A toy car of 160 g needs driving wheels that carry a stock rubber O-ring, 31 mm inside and 3 mm thick, as their tyre. Heights are taken outward from the tyre's middle plane. The drive shaft is 5.4 mm across with flats 3.7 mm apart; it starts at -7.9 and ends at 0.3, and the gearbox's wall lies at -8.3. A 2.2 x 8 mm tapping screw enters the shaft's end and should hold by about 5 mm. Above a height of 12.2 mm over the axle, the wheel runs in a slot 6 mm wide, centred on the tyre. A hand may stall it at 0.04 N m. The yearly number is 100,000, and a mould may have two slides.

The groove for the tyre is the one undercut, and two slides form it; the rest opens along the axle. ABS is stiff enough for a 1.3 mm web.

The groove's floor is 31.8 mm across, 0.8 mm more than the ring's bore. The ring is stretched by about 2.5%, and that grip carries the drive. The rim is 4 mm wide, which leaves 1 mm on each side in the slot.

The 8.2 mm hub reaches in to -7.6, so the socket holds the shaft over 7.9 mm. Its two flats take the torque, with 0.05 mm of play round the shaft at the closed end and more toward the mouth, from the draft. The screw only draws the wheel onto the shaft's end: its head sits at 3.2, so 5.1 mm of it enters the shaft.

Four low ribs stiffen the web outside. Eight small hollow studs stand on them, all within a radius of 11.2 mm, so they pass below the slot.

CAD program (CadQuery, mm):

```python
"""Wheel."""

from math import radians, tan
import cadquery as cq

DRAFT = 0.6
SLOPE = tan(radians(DRAFT))
AXLE_Z = 18.5
DRIVE_Y = 19.7  # from the car's middle to the gear motor's seam, where SHAFT_END counts from
WHEEL_SLOT_AT = (-14.2, 37.5)
SHAFT_D, SHAFT_FLATS, SHAFT_END = 5.4, 3.7, 18.1  # the TT gear motor's output shaft
WHEEL_Z = WHEEL_SLOT_AT[1] - DRIVE_Y
TYRE_CORD = 3
TYRE_STRETCH = 0.4  # the groove's radius over the free ring's
TYRE_R = AXLE_Z - TYRE_CORD / 2
RIM_R, RIM_INNER_R, RIM_W = 16.7, 14.2, 4
WEB_Z, WEB_T = -0.8, 1.3
HUB_D, HUB_END, HUB_CAP_D, HUB_TOP = 8.2, -7.6, 6.4, 3.2
STUD_RADII, STUD_D, STUD_HOLE_D, STUD_TOP = (4.6, 9.5), 3.2, 1.3, 4.6
SPOKES, SPOKE_T, SPOKE_TOP = 4, 0.9, 1.6
SOCKET_PLAY = 0.05  # round the shaft


def flatted(radius, flat, depth):
    """A circle with two flats at y = +-flat: the socket for the output shaft."""
    plane = cq.Workplane("XY", origin=(0, 0, HUB_END))
    flats = plane.rect(3 * radius, 2 * flat).extrude(depth, taper=DRAFT)
    return plane.circle(radius).extrude(depth, taper=DRAFT).intersect(flats)


web_top, socket_end = WEB_Z + WEB_T, SHAFT_END - WHEEL_Z
outline = [
    (0, HUB_END), (HUB_D / 2 - 0.1, HUB_END), (HUB_D / 2, WEB_Z), (RIM_INNER_R - 0.2, WEB_Z), (RIM_INNER_R, -RIM_W / 2), (RIM_R, -RIM_W / 2),
    (RIM_R, RIM_W / 2), (RIM_INNER_R, RIM_W / 2), (RIM_INNER_R - 0.2, web_top), (HUB_D / 2, web_top), (HUB_CAP_D / 2, web_top + 0.8),
    (HUB_CAP_D / 2 - 0.05, HUB_TOP), (0, HUB_TOP),
]
section = (
    cq.Sketch()
    .polygon([*outline, outline[0]])
    .vertices(cq.selectors.BoxSelector((RIM_INNER_R - 1, -RIM_W, -1), (RIM_R - 1, RIM_W, 1)))
    .fillet(0.4)
    .reset()
    .push([(TYRE_R + TYRE_STRETCH, 0)])
    .circle(TYRE_CORD / 2, mode="s")
    .reset()
)
wheel = cq.Workplane("XZ").placeSketch(section).revolve(360, (0, 0, 0), (0, 1, 0))

web = cq.Workplane("XY", origin=(0, 0, web_top))
wheel = wheel.union(
    web.polarArray(STUD_RADII[0], 0, 360, SPOKES)
    .rect(RIM_INNER_R + 0.5 - STUD_RADII[0], SPOKE_T, centered=(False, True))
    .extrude(SPOKE_TOP - web_top, taper=DRAFT)
)
for radius in STUD_RADII:
    studs = web.polarArray(radius, 0, 360, SPOKES)
    wheel = wheel.union(studs.circle(STUD_D / 2 + 0.05).extrude(STUD_TOP - web_top, taper=DRAFT))
    wheel = wheel.cut(studs.circle(STUD_HOLE_D / 2).extrude(STUD_TOP - web_top, taper=-DRAFT))

mouth = SOCKET_PLAY + (socket_end - HUB_END) * SLOPE  # the flats drive the wheel, and the screw only draws it onto the shaft's end
wheel = wheel.cut(flatted(SHAFT_D / 2 + mouth, SHAFT_FLATS / 2 + mouth, socket_end - HUB_END))
inside_hub = cq.selectors.BoxSelector(
    (-HUB_CAP_D / 2, -HUB_CAP_D / 2, HUB_END - 1), (HUB_CAP_D / 2, HUB_CAP_D / 2, HUB_END + 1), boundingbox=True
)
wheel = wheel.faces("<Z").edges(inside_hub).chamfer(0.3)
wheel = wheel.faces("<Z").workplane(origin=(0, 0, 0)).hole(2 * 1.2)

result = wheel
```
